Cover for the back of a robot hand, and the part that people see first. Datum: the wrist's axis; x toward the back of the hand, y across it, depth measured from the wrist plate's lower face toward the fingers.

- Fixing: two 3 × 12 mm thread-forming screws for plastics come down through the 5 mm wrist plate at x = 15, y = ±21. There is no other support.
- Beneath lie four small servos, 12.2 mm wide, centred at y = −23.75, −2.25, 19.25 and 40.75. Each has a slanted heel whose corners are at x = 8, depth 55, and x = 23, depth 72. The heels may show, and need air.
- Knuckle pivots at depth 115 must stay free.
- Load: handling only. Dry rooms, 10 to 30 °C.
- 60 a year.

The cover needs little strength but must be light, since it rides at the end of the arm. It is a PLA shell about 2.2 mm thick, printed upright on its knuckle edge with a brim and supports. The wings' cut-back ends start 12 mm above the bed and the bosses with their ribs 100 mm above it, so both need supports beneath, as do the wrist-side edges of the slot and windows.

The section is a crown with a facet and a wing on each side, widening toward the knuckles. The folds and the 2.2 mm rise of the crown stiffen a shell held at one end only. It is centred at y = 8.5, the middle of the servos.

A shell above all four heels would make the hand thicker. Instead a slot 35 × 10 mm opens over the two middle servos and a window over each outer one, which also lets heat out. The lower corners are cut back and the shell ends at depth 110, short of the knuckle pivots.

Two 7.6 mm bosses, 10 long, meet the wrist plate. The screws go 7 mm into them, and short ribs tie them to the shell.

The part in build123d (millimetres):

```python
"""Back plate. x and y are the brief's; z points from the fingers to the wrist, and a depth d lies at z = -134 - d."""

import math
from build123d import *

M3_PILOT = 2.5
DIGIT_SERVO = (-31.5, 2)
HAND_MID = 6.5
ROOT_Z = (-134, -129)
BACK_ROWS = [(-138, (26, 17), (16.5, 28), (-9, 33)), (-191, (24.7, 18.6), (15.4, 40.6), (-9, 47)), (-244, (23.3, 20.2), (14.3, 46), (-9, 54))]
BACK_T, BACK_CROWN = 2.2, 2.2
PX = (1, 0, 0)
PY = (0, 1, 0)
PZ = (0, 0, 1)
ADD = Mode.ADD
CUT = Mode.SUBTRACT


def polar(r, angle, about=(0, 0)):
    return about[0] + r * math.cos(math.radians(angle)), about[1] + r * math.sin(math.radians(angle))


def bearing_of(p, q):
    """The angle of the line from p to q."""
    return math.degrees(math.atan2(q[1] - p[1], q[0] - p[0]))


def spot(frame, *p):
    return (frame * Pos(*p)).position


def way_in(frame, way):
    return spot(frame, *way) - frame.position


def facing(at, z, x=None):
    return Location(Plane(tuple(at), x_dir=x, z_dir=tuple(z)))


BACK_MID = HAND_MID + DIGIT_SERVO[1]  # the back plate is centred on the servos
BACK_SCREWS = [((15, y, ROOT_Z[1]), PZ) for y in (-21, 21)]


def outline(points):
    """A polygon; a third number rounds that corner."""
    area = sum(p[0] * q[1] - q[0] * p[1] for p, q in zip(points, points[1:] + points[:1]))
    with BuildSketch() as s:
        Polygon(*[p[:2] for p in (points if area > 0 else points[::-1])], align=None)
        for p in points:
            if len(p) > 2:
                fillet(s.vertices().sort_by_distance((*p[:2], 0))[0], p[2])
    return s.sketch


def disc(p, r):
    with BuildSketch() as s:
        with Locations(tuple(p)):
            Circle(r)
    return s.sketch


def bar(p, r, q, t):
    """Two circles and the tangents between them."""
    a, b = bearing_of(p, q), math.degrees(math.acos((r - t) / math.dist(p, q)))
    with BuildSketch() as s:
        with BuildLine():
            ThreePointArc(polar(r, a + b, p), polar(r, a + 180, p), polar(r, a - b, p))
            Line(polar(r, a - b, p), polar(t, a - b, q))
            ThreePointArc(polar(t, a - b, q), polar(t, a, q), polar(t, a + b, q))
            Line(polar(t, a + b, q), polar(r, a + b, p))
        make_face()
    return s.sketch


def arched(points):
    """A polygon in which a pair of points (through, to) is an arc."""
    with BuildSketch() as s:
        with BuildLine():
            at = points[0]
            for p in points[1:] + points[:1]:
                if isinstance(p[0], tuple):
                    ThreePointArc(at, *p)
                    at = p[1]
                else:
                    Line(at, p)
                    at = p
        make_face()
    return s.sketch


def prism(axis, start, end, sketch, mode=ADD, frame=Location()):
    """Extrudes a sketch along an axis; its two coordinates are the other axes, in order."""
    start, end = sorted((start, end))
    plane, way = {"X": (Plane.YZ.offset(start), PX), "Y": (Plane.XZ.offset(-start), PY), "Z": (Plane.XY.offset(start), PZ)}[axis]
    return extrude(frame * (plane * sketch), amount=end - start, dir=way_in(frame, way), mode=mode)


def pegs(rows, d, start, end, mode=CUT, frame=Location()):
    """Cylinders along each row's way, from start to end (negative: into the work)."""
    with Locations(*[frame * facing(*row) * Pos(0, 0, (start + end) / 2) for row in rows]):
        Cylinder(d / 2, abs(end - start), mode=mode)


def pilots(rows, length, d=M3_PILOT, frame=Location()):
    """Pilot holes for thread-forming screws of that length."""
    pegs(rows, d, 0, -length - 1, frame=frame)


def section(z, crown, facet, wing):
    at = lambda side, p, lower=0, narrow=0: (p[0] - lower * BACK_T, BACK_MID + side * (p[1] - narrow * BACK_T))
    top = crown[0] + BACK_CROWN
    return Plane.XY.offset(z) * arched([at(-1, wing), at(-1, facet), at(-1, crown), ((top, BACK_MID), at(1, crown)),
                                        at(1, facet), at(1, wing), at(1, wing, 0, 1.05), at(1, facet, 0.8, 0.75),
                                        at(1, crown, 1, 0.3), ((top - BACK_T, BACK_MID), at(-1, crown, 1, 0.3)),
                                        at(-1, facet, 0.8, 0.75), at(-1, wing, 0, 1.05)])

across = lambda side, points: outline([(BACK_MID + side * y, z) for y, z in points])
with BuildPart() as plate:
    loft([section(*row) for row in BACK_ROWS])
    prism("Y", -60, 70, outline([(11.5, -137), (-6, -196), (7, -234), (7, -245), (-12, -245), (-12, -137)]), CUT)
    prism("X", 0, 32, across(1, [(-17.6, -200), (17.6, -200), (17.6, -210), (-17.6, -210)]), CUT)
    for side in (1, -1):  # the servos' heels stand in the windows
        prism("X", 12, 32, across(side, [(21, -211), (21, -199), (36, -190), (38.8, -190), (38.8, -216)]), CUT)
        prism("X", -10, 32, across(side, [(19, -244.5), (43, -231.5), (60, -234), (60, -245), (19, -245)]), CUT)
    for ((x, y, _), _), to in zip(BACK_SCREWS, ((17.5, -15), (24.5, 21))):
        prism("Z", -144, BACK_ROWS[0][0], bar((x, y), 3.8, to, 1.5))
        prism("Z", BACK_ROWS[0][0], ROOT_Z[0], disc((x, y), 3.8))
    pilots(BACK_SCREWS, 12)

result = plate.part
```
